This is the main plate of a small four-wheel classroom robot; everything else bolts to it. Datum: its centre, x across, y to the rear, mm.

- Motor brackets below, M3: x ±57.5 at y -60, -30, 44 and 74.
- Camera mount posts, M3: (±25, -70) and (±25, -30).
- Controller posts, M3: (±35, 15) and (±35, 80). The board's rear edge, at y 84, needs cover from bumps.
- Battery holder, M3: (±14.7, 50).
- Two grommets for a 12 mm hole, groove 1 mm wide, at (-30, 0) and (-10, 0).
- Add-on sensors: M4 screws at 10 mm pitch over the free area.
- The tyres' inner faces stand at x ±67.
- Worst load: 18 N upward on one tyre at x 80, through its bracket.
- Pupils handle it bare-handed and rebuild it often. 1,000 a year.

The plate needs well over a hundred round holes, tough edges and little thickness. Mild steel sheet punched on a turret gives that without a special die, and powder coat protects it.

Thickness comes from the single-wheel load. At the camera mount's posts, x = 25, the lever is 55 mm, so 18 N gives 990 N mm. Half the deck's length less its holes leaves 51 mm. At 0.8 mm that is about 180 MPa, and such sheet yields between 140 and 280, so it is to be tested; at 0.6 mm it would be about 320, past the whole range. With 0.06 mm of powder on each face, 0.8 also sits well in the grommets' 1 mm groove.

The outline is 125 x 170 with R5 corners. It leaves 4.5 mm to each tyre and ends 1 mm behind the controller. Grid holes are 4.2 for M4 and fixing holes 3.5 for M3; grid holes that the grommets' flanges would reach are left out. All cut edges are broken 0.2 on both faces, for hands, leads and coating. A 12 x 23 window and four 2.2 holes lie near the nose.

The part in CadQuery (millimetres):

```python
"""Deck."""

import math
import cadquery as cq

SIDES = (1, -1)
DECK_W = 125
DECK_L = 170
DECK_T = 0.8
DECK_R = 5
DECK_BREAK = 0.2  # every cut edge is broken on both faces, for hands, leads and the powder coat
GRID_HOLE, FIXING_HOLE, SERVO_HOLE = 4.2, 3.5, 2.2
WINDOW_W, WINDOW_L, WINDOW_R, WINDOW_Y, WINDOW_SCREWS = 12, 23, 1.5, -61, 28
GRID_ROWS = {  # row's y: the columns that are punched on either side
    -80: (5, 15, 45), -70: (15, 35, 45), -60: (15, 25, 35, 45), -50: (15, 25, 35), -40: (5, 15, 25, 35), -30: (5, 15, 45),
    -20: (5, 15, 25, 45), -10: (5, 15, 25, 45), 0: (5, 15, 25, 35, 45, 55), 10: (5, 15, 25, 45, 55), 20: (5, 15, 25, 35, 45, 55),
    30: (5, 15, 25, 35, 45, 55), 40: (5, 15, 25, 35, 45), 50: (5, 25, 35, 45), 60: (5, 15, 25, 35), 70: (5, 15, 25, 35), 80: (5, 15, 25, 45)}
LEAD_HOLES = [(-30, 0), (-10, 0)]  # each passes the leads of one side's motors, with their plugs on
SPARE_GRID_HOLES = [(55, -69), (50, -44), (55, -19), (50, 61)]
SPARE_FIXING_HOLES = [(25, -80), (35, -80), (57.5, -79), (57.5, -49), (45, -50), (35, -30), (35, -15), (57.5, -9), (57.5, 67)]
BRACKET_X, BRACKET_YS, BRACKET_PITCH = 57.5, (-45, 59), 30  # line of the deck screws, middle of each bracket, screw spacing
CARRIER_Y = -50
CARRIER_HOLES = [(x, y) for y in (-20, 20) for x in (-25, 25)]
CONTROLLER_Y = 47.5
CONTROLLER_HOLES = [(x, y) for y in (-32.5, 32.5) for x in (-35, 35)]
RUBBER_GROMMET_HOLE = 12  # hole in the panel
RUBBER_GROMMET_OD = 16  # flange diameter
CELL_PITCH = 14.7
HOLDER_Y = CONTROLLER_Y
HOLDER_SCREWS = [(side * CELL_PITCH, 2.5) for side in SIDES]  # in the valleys between the cells


def both_sides(places):
    return [(side * x, y) for x, y in places for side in SIDES]


def moved(places, by):
    return [(x + by[0], y + by[1]) for x, y in places]


BRACKET_SCREWS = both_sides([(BRACKET_X, y + end * BRACKET_PITCH / 2) for y in BRACKET_YS for end in (-1, 1)])
CARRIER_POSTS = moved(CARRIER_HOLES, (0, CARRIER_Y))
CONTROLLER_POSTS = moved(CONTROLLER_HOLES, (0, CONTROLLER_Y))
HOLDER_BOLTS = moved(HOLDER_SCREWS, (0, HOLDER_Y))
DECK_GRID = both_sides([(x, y) for y, columns in GRID_ROWS.items() for x in columns] + SPARE_GRID_HOLES)
DECK_HOLES = {
    RUBBER_GROMMET_HOLE: LEAD_HOLES,
    GRID_HOLE: [at for at in DECK_GRID if all(math.dist(at, hole) > RUBBER_GROMMET_OD / 2 for hole in LEAD_HOLES)],
    FIXING_HOLE: BRACKET_SCREWS + CARRIER_POSTS + CONTROLLER_POSTS + HOLDER_BOLTS + both_sides(SPARE_FIXING_HOLES),
    SERVO_HOLE: [(x, WINDOW_Y - WINDOW_SCREWS / 2) for x in (-8, 0, 8)] + [(0, WINDOW_Y + WINDOW_SCREWS / 2)]}


def rounded_plate(width, length, radius, thickness):
    return cq.Workplane("XY").rect(width, length).extrude(thickness).edges("|Z").fillet(radius)


deck = rounded_plate(DECK_W, DECK_L, DECK_R, DECK_T)
for d, places in DECK_HOLES.items():
    deck = deck.cut(cq.Workplane("XY").pushPoints(places).circle(d / 2).extrude(DECK_T))
deck = deck.cut(rounded_plate(WINDOW_W, WINDOW_L, WINDOW_R, DECK_T).translate((0, WINDOW_Y, 0)))

result = deck.faces("|Z").edges().chamfer(DECK_BREAK)
```
